This is the body of a 24 V electromagnet that releases a motor's holding brake. z runs back from its pole face, angles from the x axis.

An armature ring, 13 to 51 across, lies 0.15 ahead of the face and must be pulled in against nine springs, 217 N together. The springs are 3.2 across and 11.15 long with the brake shut. They sit on a radius of 22.5, every 30° except at 0°, 120° and 240°. There, M2.5 screws come from the front, 5.2 deep, to hold the brake's fixed plate.

The coil on its bobbin takes a ring from 25.1 to 39.4 across, 17.6 long. Its leads leave at the back, through a collar 4.8 across and 0.8 high at 90° on a radius of 16.25, into a socket 4.3 wide and 3.4 high that opens outward. The housing has a 51 bore and a flat wall at z = 23, with three M3 screws on radius 16.25 at 30°, 150° and 270°. A 6.96 shaft turns inside. Up to 120 °C; 20,000 a year.

Pull depends on iron section, so the body is one piece of low-carbon steel, S235, turned from bar and then milled for everything off the axis.

The coil room runs from 25 to 40 across and is 18 deep, 0.4 more than the bobbin, which can therefore sit back from the pole face. The back is 5 thick: at the inner pole's edge that gives π × 25 × 5 = 393 mm², close to the pole's own 441. At 1.36 T where the inner pole faces the armature, the two poles pull about 420 N, against the springs' 217.

The springs stand in the outer pole, in pockets 3.4 wide and 11 deep. That leaves the coil room whole, with 0.8 of wall beside it. M2.5 threads for the fixed plate share their circle.

The outside is 50.96, a sliding fit in the housing. A 5 mm notch in the back takes leads and socket, and the M3 threads use the back's full 5 mm. The 8 mm bore clears the shaft by 0.5.

The part in CadQuery (millimetres):

```python
"""Magnet body. From the pole face (z = 0) to its back, which sits on the housing's partition and has a notch for the coil's socket."""

from math import cos, radians, sin
import cadquery as cq

M3 = 3
M25 = 2.5
LEAD_IN = 0.4  # chamfer on both outer edges
SPIGOT_PLAY = 0.04
BRAKE_D = 51
BRAKE_L = 23
BRAKE_BORE = 8
COIL_ROOM_BORE, COIL_ROOM_D, COIL_ROOM_L = 25, 40, 18
COIL_ROOM_R = (COIL_ROOM_BORE + COIL_ROOM_D) / 4
BOLT_CIRCLE_R = 22.5
SPACER_TAP = 6
SPRING_POCKET_D, SPRING_POCKET_L = 3.4, 11
BRAKE_NOTCH_W = 5


def polar(r, angle):
    return r * cos(radians(angle)), r * sin(radians(angle))


SPACERS = [polar(BOLT_CIRCLE_R, a) for a in range(0, 360, 120)]
SPRINGS = [polar(BOLT_CIRCLE_R, a) for a in range(0, 360, 30) if a % 120]
BRAKE_SCREWS = [polar(COIL_ROOM_R, a) for a in range(30, 360, 120)]
BRAKE_LEADS = (0, COIL_ROOM_R)


def slot(centre, radius, height, length=20):
    """A round end about centre that opens toward +y."""
    return (
        cq.Workplane("XY", origin=centre)
        .center(0, length / 2)
        .slot2D(length + 2 * radius, 2 * radius, 90)
        .extrude(height)
    )


body = (
    cq.Workplane("XY")
    .circle((BRAKE_D - SPIGOT_PLAY) / 2)
    .extrude(BRAKE_L)
    .edges("%CIRCLE")
    .chamfer(LEAD_IN)
    .faces("<Z")
    .workplane()
    .hole(BRAKE_BORE)
)
coil_room = cq.Workplane("XY").circle(COIL_ROOM_D / 2).circle(COIL_ROOM_BORE / 2).extrude(COIL_ROOM_L)
body = body.cut(coil_room)
body = body.cut(slot((*BRAKE_LEADS, COIL_ROOM_L), BRAKE_NOTCH_W / 2, BRAKE_L))

for places, diameter, depth in (
    (SPRINGS, SPRING_POCKET_D, SPRING_POCKET_L),
    (SPACERS, M25, SPACER_TAP),
    (BRAKE_SCREWS, M3, BRAKE_L),
    (SPACERS, M25 - 0.45, SPACER_TAP + 1.5),
):
    body = body.cut(cq.Workplane("XY").pushPoints(places).circle(diameter / 2).extrude(depth))

result = body
```
